- Soft layer between a rigid arm cuff and the wearer's upper arm, over clothing or skin.
- The cuff is part of a cylinder, 46 mm in inner radius and 195 mm long, spanning 42° to each side of its middle line, but for a longer band at one end.
- Strap slots run through the cuff from 31 to 35° on each side and must stay open.
- Arms measure 85 to 100 mm across.
- The worn device presses with roughly 20 N.
- Indoor use, with some sweat; 50 a year.

Foam spreads the load and gives where the arm isn't round. At 3 mm thick it brings the cuff's radius down to 43 mm, which suits the smallest arm; larger ones press into it.

It covers 28° to each side, so its edges stay 3°, or about 2.4 mm, short of the strap slots. It is 185 mm long and ends a few millimetres inside the cuff, so no edge can catch and peel.

The contact face is about 185 × 42 mm, so 20 N spreads to some 2.6 kPa.

I cut it flat from sheet as a plain rectangle, by laser, since 50 a year don't need a die. It is then laid to the curve and glued into the cuff, and can be peeled out and replaced when it is worn.

CAD program (CadQuery, mm):

```python
"""Liner."""

import math

import cadquery as cq

ARM_R = 46
LINER = 3
LINER_FROM, LINER_TO, LINER_HALF = -144, 41, 28


def sector(plane, r0, r1, start, end):
    """In a sketch across the wearer's arm: part of a ring, between two angles from z toward the front."""

    def at(r, angle):
        a = math.radians(angle)
        return r * math.sin(a), r * math.cos(a)

    middle = (start + end) / 2
    return (
        plane.moveTo(*at(r0, start))
        .threePointArc(at(r0, middle), at(r0, end))
        .lineTo(*at(r1, end))
        .threePointArc(at(r1, middle), at(r1, start))
        .close()
    )


liner = sector(
    cq.Workplane("YZ").workplane(offset=LINER_FROM),
    ARM_R - LINER, ARM_R, -LINER_HALF, LINER_HALF,
).extrude(LINER_TO - LINER_FROM)

result = liner
```
